Two motor drives and a line contactor hang on a removable plate in a narrow electrical bay. Heights are from the neighbouring cabinet's floor, widths from the bay's centreline.

- The bay is 376 mm wide inside, and 324 mm between the lips at its front.
- Four tapped M8 spacers on its back wall, painted like the bay, carry the plate, 130 mm either side, at heights -250 and 950.
- Drives: 9 kg each, on M6 screws on the centreline, at heights -145 and 265, and 435 and 845.
- Contactor: 1.7 kg, on M6 screws 114 mm to the left, at heights 286 and 414.
- Everything is screwed on from the front, as nobody can reach behind.
- The drives need a bare metal earth contact over their whole back.
- Twelve a year.

The earth contact decides the material. Paint would insulate the drives, and bare steel would rust, so I use galvanised DX51D and leave it uncoated.

The plate needs an earth point of its own, though. The spacers are painted, so without one only the threads of the four M8 screws would earth it, and the drives with it. One more tapped M6 hole, on the centreline at height -220, therefore takes a 16 mm² earth wire to the cabinet's earth block. I am asking the designer of the cabinet's wiring for that wire, with an M6 ring lug and its screw.

The plate is 300 by 1,240 mm. It reaches 20 mm past the spacers' centres on all sides and leaves 38 mm to each wall. Between the front lips it has 12 mm either side, so it goes in straight. Four 9 mm holes take the M8 screws.

Since nobody can hold a nut behind it, the six equipment holes and the earth hole are tapped M6 right through the plate. In 3 mm that gives three turns of thread, enough for about 20 kg shared between six screws, and thinner sheet would give too few. The plate itself weighs about 9 kg.

Outline and holes are laser cut in one go, then the threads are tapped. It stays flat, with no folds, so the drives lie on it fully.

The part in OpenSCAD (millimetres):

```openscad
// Bay plate. x counts from the middle of the neighbouring cabinet, so the bay's
// centreline is at x = 750; z is the height above that cabinet's floor.
// The front face is y = 0.

$fn = 96;

CABINET_HALF = 560;
BAY_X = [CABINET_HALF, 940];
PLATE_THICKNESS = 3;
CORNER_RADIUS = 5;
M8_CLEARANCE = 9;
M6_THREAD = 6;
eps = 0.01;

function both(half, about = 0) = [about - half, about + half];
function mid(span) = (span[0] + span[1]) / 2;
function long(span) = abs(span[1] - span[0]);
function inset(span, by) = [span[0] + by, span[1] - by];
function grid(us, vs) = [for (u = us, v = vs) [u, v]];

// Places on the plate are (x, z).
BAY_PLATE_POINTS = grid(inset(BAY_X, 60), [-250, 950]);
BAY_MODULES = [for (z = [60, 640]) [mid(BAY_X), z]];
MODULE_POINTS = grid([0], both(205));
LINE_CONTACTOR = [BAY_X[0] + 76, 350];
CONTACTOR_POINTS = grid([0], both(64));
EARTH_POINT = [mid(BAY_X), -220];  // for the wire to the cabinet's earth block

// A rectangle over two spans, with rounded corners.
module oblong(us, vs, r) {
    translate([us[0], vs[0]])
        offset(r = r) offset(delta = -r)
            square([long(us), long(vs)]);
}

// Extrudes an (x, z) profile along y.
module prism(span) {
    translate([0, span[1], 0])
        rotate([90, 0, 0])
            linear_extrude(height = long(span))
                children();
}

// Holes through the plate.
module drill(d, points) {
    prism([-eps, PLATE_THICKNESS + eps])
        for (p = points)
            translate(p) circle(d = d);
}

difference() {
    prism([0, PLATE_THICKNESS])
        oblong(inset(BAY_X, 40), [-270, 970], CORNER_RADIUS);

    drill(M8_CLEARANCE, BAY_PLATE_POINTS);

    // Tapped holes
    drill(M6_THREAD, [for (m = BAY_MODULES, p = MODULE_POINTS) m + p]);
    drill(M6_THREAD, [for (p = CONTACTOR_POINTS) LINE_CONTACTOR + p]);
    drill(M6_THREAD, [EARTH_POINT]);
}
```
